Each folding arm of a spraying drone is locked open by a screwed sleeve, and that sleeve is yours. Let x run outward along the arm from the hinge pin.

The fixed side carries a part-round tongue, 51.4 mm across, which tapers by 6 degrees a side from x = 21 to its tip at 29. The arm's root has an M45 x 1.5 thread from x = 62.25 to 74. It also has a groove 42.8 mm across at x = 37 to 39.4 with an O-ring of 1.8 mm cord, and a stop groove 43 mm across from x = 40.75 to 62.25.

The sleeve must wedge on the tongue without play, have 4 mm of travel past the drawn fit for play and wear, and draw back 15 mm to free it, but never come off. Full thrust puts up to 3.9 kN across it at the tongue. A hose passes 30 mm from the axis. Wet gloves turn it. 4,000 a year.

Thread, cone and seal bore must share one axis, so the collar is turned from 6061 bar and anodised. Its inside repeats the tongue's 6 degree taper and runs on to x = 33.3, so it can advance 4 mm past the drawn fit. That takes up 0.42 mm on the radius. Play can use 0.19 of it in the thread and 0.1 under the tongue, which leaves 0.13 mm, or 1.2 mm of travel, for wear.

An M4 screw with a 2.5 mm point sits at x = 46 and runs in the stop groove. It allows exactly 4 mm inward and 15 mm, or ten turns, outward. The 45.8 mm bore squeezes the O-ring by 0.3 mm, and its drag keeps the collar from shaking loose.

The outside is 55 mm, 2.5 mm clear of the hose. Thirty-six flutes give grip but are only 0.5 mm deep, because the wall over the taper is thin: 1.3 mm under a flute. Two such walls, 8 mm long, take 3.9 kN at about 190 MPa, against a yield near 276.

CAD program (CadQuery, mm):

```python
"""Lock collar. Z is the brief's x: it runs outward along the arm, from the hinge pin at 0."""

import math
import cadquery as cq

TONGUE_D = 51.4
TONGUE_END = 29
TAPER_FROM, TAPER = 21, 6  # the collar wedges on the tongue's taper, and so draws the butt faces together
ROOT_D = 45
COLLAR_START, COLLAR_END, COLLAR_D, COLLAR_NOSE_D = 13, 74, 55, 49.5
COLLAR_GRIP, COLLAR_FLUTES, FLUTE_D, FLUTE_DEPTH = 36, 36, 8, 0.5
COLLAR_THREAD = (51, 73)
COLLAR_MOUTH = 51.8
TAKE_UP = 4  # the collar can run on so far past the drawn fit: 0.42 on the taper, for 0.19 of play in the thread, 0.1 under the tongue, and wear
COLLAR_RING_BORE = 45.8
STOP_X = 46


def sin(degrees):
    return math.sin(math.radians(degrees))


def cos(degrees):
    return math.cos(math.radians(degrees))


def tan(degrees):
    return math.tan(math.radians(degrees))


def ring_of(radius, count, start=0):
    return [(radius * cos(start + 360 * k / count), radius * sin(start + 360 * k / count)) for k in range(count)]


def turn(points):
    """Revolves (diameter, z) points about Z."""
    return cq.Workplane("XZ").polyline([(d / 2, z) for d, z in points]).close().revolve(360, (0, 0, 0), (0, 1, 0))


def taper_d(x):
    return TONGUE_D - 2 * (x - TAPER_FROM) * tan(TAPER)


COLLAR_OUTSIDE = [(COLLAR_D - 1, COLLAR_START), (COLLAR_D, COLLAR_START + 0.5), (COLLAR_D, COLLAR_START + COLLAR_GRIP - 2), (COLLAR_D - 2, COLLAR_START + COLLAR_GRIP),
                  (COLLAR_NOSE_D, COLLAR_END - 0.5), (COLLAR_NOSE_D - 1, COLLAR_END)]
CONE_FROM, CONE_TO = TAPER_FROM - (COLLAR_MOUTH - TONGUE_D) / 2 / tan(TAPER), TONGUE_END + TAKE_UP + 0.3
COLLAR_INSIDE = [(COLLAR_MOUTH, COLLAR_START), *[(taper_d(x), x) for x in (CONE_FROM, CONE_TO)], (COLLAR_RING_BORE + 1, CONE_TO + 0.3), (COLLAR_RING_BORE, CONE_TO + 1.3),
                 (COLLAR_RING_BORE, COLLAR_THREAD[0]), (ROOT_D, COLLAR_THREAD[0]), (ROOT_D, COLLAR_THREAD[1]), (ROOT_D + 0.5, COLLAR_THREAD[1]), (ROOT_D + 0.5, COLLAR_END)]
STOP_HOLE_D, STOP_HOLE_DEPTH = 4, 7
FLUTES = ring_of(COLLAR_D / 2 + FLUTE_D / 2 - FLUTE_DEPTH, COLLAR_FLUTES)

flutes = (
    cq.Workplane("XY", origin=(0, 0, COLLAR_START))
    .pushPoints(FLUTES)
    .cylinder(COLLAR_GRIP, FLUTE_D / 2, centered=(True, True, False), combine=False)
)
stop_hole = cq.Workplane("YZ", origin=(COLLAR_D / 2, 0, STOP_X)).circle(STOP_HOLE_D / 2).extrude(-STOP_HOLE_DEPTH)

collar = turn(COLLAR_OUTSIDE + COLLAR_INSIDE[::-1]).cut(flutes).cut(stop_hole)

result = collar
```
